Carrier for the wiping cloth of a window robot that is held on by vacuum. Origin at the robot's centre on the glass, z outward.

The cloth's backing lies at z 4, in a plan 240 x 244. The backing is 1 mm thick and the cloth under it 3 mm. Both are open over 155 x 98 in the middle and have 10.6 mm holes at the sensing points; the backing also has 11 mm holes at the eight screws named below. The chassis floor is at z 14, with ribs and bosses down to z 8.2. The plate floats about 2 mm along z, in guides 6.7 wide at (±97, ±70), z 20 to 26; springs of 10 mm press on it from z 20. A rubber lip bears on its back at z 5.7, on a ring about 211 x 121.

Tracks at both ends need |x| < 48 free beyond |y| 80. Gear covers hang to z 8. Air at 2.8 kPa vacuum passes to a 40 mm intake in the middle.

At (±96.5, ±94.5) the vacuum at the glass must be sensed, through tubes of 2 mm bore. A driver must reach screws at (±84, ±106) and (±84.5, ±46.5).

The cloth is pressed on with 12 N and drags with up to 10 N. It is wet. 60,000 a year.

The plate is wide, flat and lightly loaded, so ABS with a 1.7 mm sheet will do, stiffened by a rim up to z 10.4 and by ribs outside the rubber lip. Everything on it faces along z, so a plain two-part mould makes it.

Four posts of 6.4 mm run in the guides. Each has a step at z 18.8 that stops the plate after 1.2 mm, and ends at z 27 with a screw hole, so that a washer there stops it 1 mm the other way.

In the middle, 3.4 mm holes on rings mostly 6.75 mm apart let the air through. At each sensing point a 10 mm port stands down to 1.6 mm off the glass. A channel 2 mm wide connects it to the vacuum, and a nipple on the back takes the tube. Past a pane's edge, air floods the port faster than the channel can empty it.

Corner bumpers reach down to z 0.8 beside the cloth. Eight holes of 7.6 mm pass the driver.

CAD program (CadQuery, mm):

```python
"""Pad plate."""

import math
import cadquery as cq

DRAFT = 0.7
PILOT = 2.3
HALF_WIDTH, CORNER_Y, BOW_Y, CORNER_R, BOW_R = 120, 118.7, 124.5, 11.5, 2000
OUTLINE = [(HALF_WIDTH, -CORNER_Y, CORNER_R), (HALF_WIDTH, CORNER_Y, CORNER_R), (0, BOW_Y, BOW_R),
           (-HALF_WIDTH, CORNER_Y, CORNER_R), (-HALF_WIDTH, -CORNER_Y, CORNER_R), (0, -BOW_Y, BOW_R)]
PLATE_Z, PLATE_TOP, PLATE_RIM = 4, 5.7, 10.4
SHELL_SCREWS = [(sx * x, sy * y) for x, y in ((44.5, 111), (84, 106), (84.5, 46.5)) for sx in (1, -1) for sy in (1, -1)]
NOTCH_X, NOTCH_Y, BUMPER_L, BUMPER_Z = 50.5, 79.5, 15, 0.8
WINDOW, GRILLE_HOLE, GRILLE_PITCH, GRILLE_RING_R = (155, 98), 3.4, 6.75, 66
PORT_AT, PORT_D, PORT_Z, CHANNEL, CHANNEL_END = (96.5, 94.5), 10, 1.6, (2, 0.8), (66, 46)
TAP_D = 3.2
TAP_BORE = 1.6
TAP_TOP = 16
DRIVER_HOLE, DRIVER_COLLAR = 7.6, 10.4  # ways to the shell's screws
PAD_T = 3
POST_AT = (97, 70)
POST_D = 6.4
POST_TOP = 27
SPRING_TOP = 20
FLOAT_IN = 1.2
SPRING_D = 10
SEAL_X, SEAL_Y, SEAL_R = 100, 55, 16
SEAL = [(SEAL_X, -SEAL_Y, SEAL_R), (SEAL_X, SEAL_Y, SEAL_R), (-SEAL_X, SEAL_Y, SEAL_R), (-SEAL_X, -SEAL_Y, SEAL_R)]
SEAL_WALL = -2.2
SEAL_WALL_TOP = 9.6
LIP_OUT = 5.2
SIDES = (1, -1)


def slope(degrees):
    return math.tan(math.radians(degrees))


def corners(plan):
    """Each corner of a plan: its place and radius, the ways in and on, the way outward and the angle turned."""
    spots = [cq.Vector(x, y) for x, y, _ in plan]
    for k, (_, _, r) in enumerate(plan):
        come, go = (spots[k] - spots[k - 1]).normalized(), (spots[(k + 1) % len(plan)] - spots[k]).normalized()
        out = cq.Vector(come.y + go.y, -come.x - go.x).normalized()
        yield spots[k], r, come, go, out, math.atan2(come.cross(go).z, come.dot(go))


def grown(plan, grow):
    return [(*(at + out * (grow / math.cos(turn / 2))).toTuple()[:2], max(r + grow, r / 2) if r else 0)
            for at, r, _, _, out, turn in corners(plan)]


def contour(plan, grow=0.0, z=0.0):
    """A plan as a wire with rounded corners, grown outward, at height z."""
    path = cq.Workplane("XY", origin=(0, 0, z))
    for k, (at, r, come, go, out, turn) in enumerate(corners(grown(plan, grow))):
        reach = r * math.tan(turn / 2)
        start = at - come * reach
        path = path.lineTo(start.x, start.y) if k else path.moveTo(start.x, start.y)
        if r:
            middle, end = at - out * (r / math.cos(turn / 2) - r), at + go * reach
            path = path.threePointArc((middle.x, middle.y), (end.x, end.y))
    return path.close().val()


def stack(plan, *levels):
    """A solid with straight sides between levels (grow, z) of one plan."""
    return cq.Workplane(obj=cq.Solid.makeLoft([contour(plan, *level) for level in levels], True))


def drafted(plan, z0, z1, grow=0.0, draft=DRAFT):
    """A plan drawn from z0 to z1; it narrows on the way."""
    return stack(plan, (grow, z0), (grow - abs(z1 - z0) * slope(draft), z1))


def oblong(x0, x1, y0, y1, r=0.0):
    return [(x1, y0, r), (x1, y1, r), (x0, y1, r), (x0, y0, r)]


def peg(d, z0, z1, draft=DRAFT):
    """A round boss or core pin, d across at z0, that narrows toward z1."""
    height = abs(z1 - z0)
    base, way = cq.Vector(0, 0, z0), cq.Vector(0, 0, math.copysign(1, z1 - z0))
    if not draft:
        return cq.Workplane(obj=cq.Solid.makeCylinder(d / 2, height, base, way))
    return cq.Workplane(obj=cq.Solid.makeCone(d / 2, d / 2 - height * slope(draft), height, base, way))


def pilot(d, z0, z1):
    """The cored hole for a thread-forming screw, d across where the screw grips."""
    return peg(d + 0.06, z0, z1, 0.5)


def bar(a, b, width):
    """The plan of a rib from a to b."""
    a, b = cq.Vector(*a), cq.Vector(*b)
    side = (b - a).normalized().cross(cq.Vector(0, 0, 1)) * (width / 2)
    return [(p.x, p.y, 0) for p in (a + side, b + side, b - side, a - side)]


def quartered(x, y):
    return [(sx * x, sy * y) for sx in SIDES for sy in SIDES]


def both_ends(shape):
    return shape.union(shape.rotate((0, 0, 0), (0, 0, 1), 180))


def placed(shape, points):
    """A copy of the shape at each point."""
    return cq.Workplane("XY").pushPoints(points).eachpoint(lambda loc: shape.val().moved(loc), True)


def grille_holes():
    """Six more holes in each ring up to the round rib; the two rings beyond it show only beside it."""
    rings = [(k * GRILLE_PITCH, 6 * k) for k in range(1, 10)] + [(GRILLE_RING_R + 4.6, 64), (GRILLE_RING_R + 11, 70)]
    holes = [(r * math.sin(2 * math.pi * k / n), r * math.cos(2 * math.pi * k / n)) for r, n in rings for k in range(n)]
    return [(0, 0)] + [(x, y) for x, y in holes if abs(y) < 42 and abs(x) < 79]


def make_pad_plate():
    notch = oblong(-NOTCH_X, NOTCH_X, NOTCH_Y, 140, 4)
    notch_walls = both_ends(drafted(oblong(-NOTCH_X - 2, NOTCH_X + 2, NOTCH_Y + 5, 140), PLATE_Z, 12))
    plate = (
        drafted(OUTLINE, PLATE_Z, PLATE_RIM)
        .cut(drafted(OUTLINE, PLATE_RIM, PLATE_TOP, -2.1).cut(notch_walls))
        .cut(both_ends(drafted(notch, PLATE_Z, 12, 0, -DRAFT)))
    )

    bumpers = (
        drafted(OUTLINE, PLATE_Z, BUMPER_Z)
        .cut(drafted(OUTLINE, BUMPER_Z, PLATE_Z, -2.3))
        .cut(drafted(oblong(-130, 130, -104, 104), PLATE_Z, 0, 0, -12))
        .cut(drafted(oblong(BUMPER_L - HALF_WIDTH, HALF_WIDTH - BUMPER_L, -130, 130), PLATE_Z, 0, 0, -12))
    )
    plate = plate.union(bumpers)

    clear = SEAL_X + LIP_OUT + 4
    ribs = [((clear, y), (HALF_WIDTH - 1.2, y)) for y in range(-90, 91, 36)] + [((clear, -58), (clear, 58))]
    for a, b in ribs:
        plate = plate.union(both_ends(drafted(bar(a, b, 1.3), PLATE_TOP, PLATE_RIM - 0.4)))

    # rib behind the seal's lip
    plate = plate.union(
        stack(SEAL, (SEAL_WALL, PLATE_TOP), (SEAL_WALL, SEAL_WALL_TOP - 0.5), (SEAL_WALL - 0.7, SEAL_WALL_TOP))
        .cut(drafted(SEAL, SEAL_WALL_TOP, PLATE_TOP, SEAL_WALL - 1.3))
    )

    # guide posts; the step is the inward stop
    posts = quartered(*POST_AT)
    step = peg(POST_D + 1.8, PLATE_TOP, SPRING_TOP - FLOAT_IN)
    post = step.union(peg(POST_D, PLATE_TOP, POST_TOP, 0)).union(peg(SPRING_D + 2.6, PLATE_TOP, PLATE_TOP + 1.5))
    plate = (
        plate.union(placed(post, posts))
        .cut(placed(peg(4.6, PLATE_Z, 16), posts))
        .cut(placed(pilot(PILOT, POST_TOP, 17.4), posts))
        .cut(placed(peg(SPRING_D + 0.4, PLATE_TOP, PLATE_TOP + 1.5, 0).cut(step), posts))
    )

    # round rib and four short ribs at the edges of the vacuum zone
    under = cq.Workplane("XY", origin=(0, 0, PLATE_Z))
    zone_ribs = (
        under.circle(GRILLE_RING_R + 0.8).circle(GRILLE_RING_R - 0.8).extrude(-0.8)
        .union(under.pushPoints([(s * (GRILLE_RING_R + 5), 0) for s in SIDES]).rect(11, 1).extrude(-0.8))
        .union(under.pushPoints([(0, s * (WINDOW[1] / 2 - 3)) for s in SIDES]).rect(1, 5).extrude(-0.8))
        .intersect(under.rect(WINDOW[0] - 1, WINDOW[1] - 1).extrude(-0.8))
    )
    plate = plate.union(zone_ribs)

    # outside the seal, a collar shuts each driver's hole against the pad's back
    plate = plate.union(placed(peg(DRIVER_COLLAR, PLATE_Z, PAD_T, 2), SHELL_SCREWS[4:8]))

    plate = (
        plate.cut(cq.Workplane("XY").pushPoints(grille_holes()).circle(GRILLE_HOLE / 2).extrude(PLATE_TOP))
        .cut(cq.Workplane("XY").pushPoints(SHELL_SCREWS[4:]).circle(DRIVER_HOLE / 2).extrude(PLATE_TOP))
    )

    ports = quartered(*PORT_AT)
    plate = (
        plate.union(placed(peg(PORT_D, PLATE_Z, PORT_Z, 2), ports))
        .union(placed(peg(TAP_D, TAP_TOP, PLATE_TOP, -1), ports))
        .cut(placed(peg(TAP_BORE, TAP_TOP, PLATE_Z, -0.5), ports))
    )
    for port, end in zip(ports, quartered(*CHANNEL_END)):  # a narrow channel evacuates each port; past an edge its vacuum is lost
        start = cq.Vector(*port) + (cq.Vector(*port) - cq.Vector(*end)).normalized() * (PORT_D / 2 - 1.4)
        plate = plate.cut(drafted(bar((start.x, start.y), end, CHANNEL[0]), 0, PLATE_Z + CHANNEL[1], 0.05))
    return plate


result = make_pad_plate()
```
